We need a gear wheel for the second-to-last stage of a servo gearbox. Dimensions are from the wheel's own axis, in mm.

1. A 10-tooth pinion drives it: module 0.3, shift +0.45, centre distance 8.25. The reduction is 4.5.
2. It sits on a hardened shaft with ten teeth of module 0.4, shift +0.45, turned down to 4.5 across over a length of 2.7. It must pass 1 N m to them without slipping or play.
3. A rotating collar, 6.6 across, stands 10.4 away at the same height.
4. The height free for it is 3.1.
5. Centres may close by 0.04 through tolerances and cold, and the teeth may not bind.
6. It runs at 470 rpm, greased, from -10 to +60 °C.
7. Quantity: 1,500 a year.

The reduction fixes 45 teeth. Their -0.45 shift balances the pinion's, so the centres stay at 8.25 mm. The tips reach 6.9 mm and pass the collar by 0.2 mm.

1 N m puts nearly 150 N on the teeth, which calls for case-hardened 16MnCr5 and the full 2.7 mm of the shaft's seat as face width. The blank is turned, broached and hobbed.

The broached centre copies the shaft's shortened teeth, 0.02 mm tight. Ten flanks share about 500 N at 2 mm radius. Each has 0.5 x 2.7 mm of contact, so they see under 40 MPa. A smooth press fit would rely on friction alone.

The wheel's teeth are cut 0.035 mm thin, which lets the centres close by 0.048 mm. Edges are chamfered by 0.15 mm.

The part in CadQuery (millimetres):

```python
"""Third wheel."""

import math
import cadquery as cq


class Gear:
    """A 20 degree involute spur gear."""

    def __init__(self, module, teeth, shift, backlash=0, addendum=0.95):
        self.module = module
        self.teeth = teeth
        self.shift = shift
        self.backlash = backlash
        self.addendum = addendum

    @property
    def pitch_r(self):
        return self.module * self.teeth / 2

    @property
    def tip_r(self):
        return self.pitch_r + self.module * (self.addendum + self.shift)

    @property
    def root_r(self):
        return self.pitch_r - self.module * (1.25 - self.shift)


THIRD_WHEEL = Gear(0.3, 45, -0.45, 0.035)
THIRD_PINION = Gear(0.4, 10, 0.45)
FINE_LEAD_IN = 0.15
THIRD_FACE = 2.7
THIRD_STUB = (4.5, 3.5)
STUB_PRESS = 0.02


def polar(radius, degrees):
    return radius * math.cos(math.radians(degrees)), radius * math.sin(math.radians(degrees))


def half_tooth(gear, radius):
    """Half the angle that a tooth fills at a radius, in degrees."""
    pressure = math.radians(20)
    roll = math.acos(min(gear.pitch_r * math.cos(pressure) / radius, 1))
    thickness = math.pi / 2 + 2 * gear.shift * math.tan(pressure) - gear.backlash / gear.module
    return math.degrees(thickness / gear.teeth + math.tan(pressure) - pressure - math.tan(roll) + roll)


def tooth_gaps(gear, face):
    """The gaps between a gear's teeth; a tooth points along +x."""
    radii = [gear.root_r + (gear.tip_r + 0.02 - gear.root_r) * k / 5 for k in range(6)]
    pitch = 360 / gear.teeth
    near = [polar(r, half_tooth(gear, r)) for r in radii]
    far = [polar(r, pitch - half_tooth(gear, r)) for r in radii]
    gap = (
        cq.Workplane("XY")
        .moveTo(*near[0])
        .spline(near[1:], includeCurrent=True)
        .lineTo(*polar(gear.tip_r + 0.5, pitch / 2))
        .lineTo(*far[-1])
        .spline(far[-2::-1], includeCurrent=True)
        .threePointArc(polar(gear.root_r, pitch / 2), near[0])
        .close()
        .extrude(face)
        .val()
    )
    return cq.Workplane("XY").polarArray(0, 0, 360, gear.teeth).eachpoint(lambda loc: gap.moved(loc))


def socket(pinion, stub_d, socket_d, face):
    """The broached hole that grips a pinion's shortened teeth."""
    tight = Gear(pinion.module, pinion.teeth, pinion.shift, STUB_PRESS, pinion.addendum)
    radii = [socket_d / 2 - 0.05, (socket_d + stub_d) / 4, stub_d / 2, stub_d / 2 + 0.1]
    flank = [(r, half_tooth(tight, r)) for r in radii]
    outline = [polar(r, -a) for r, a in flank] + [polar(r, a) for r, a in reversed(flank)]
    tooth = cq.Workplane("XY").polyline(outline).close().extrude(face).val()
    teeth = cq.Workplane("XY").polarArray(0, 0, 360, pinion.teeth).eachpoint(lambda loc: tooth.moved(loc))
    return (
        cq.Workplane("XY")
        .circle(socket_d / 2)
        .extrude(face)
        .union(teeth)
        .intersect(cq.Workplane("XY").circle((stub_d - STUB_PRESS) / 2).extrude(face))
    )


gear = THIRD_WHEEL
face = THIRD_FACE
its_pinion = THIRD_PINION
stub = THIRD_STUB

wheel = (
    cq.Workplane("XY")
    .circle(gear.tip_r)
    .circle(stub[1] / 2)
    .extrude(face)
    .edges("%CIRCLE")
    .chamfer(FINE_LEAD_IN)
    .cut(tooth_gaps(gear, face))
    .cut(socket(its_pinion, *stub, face))
)

result = wheel
```
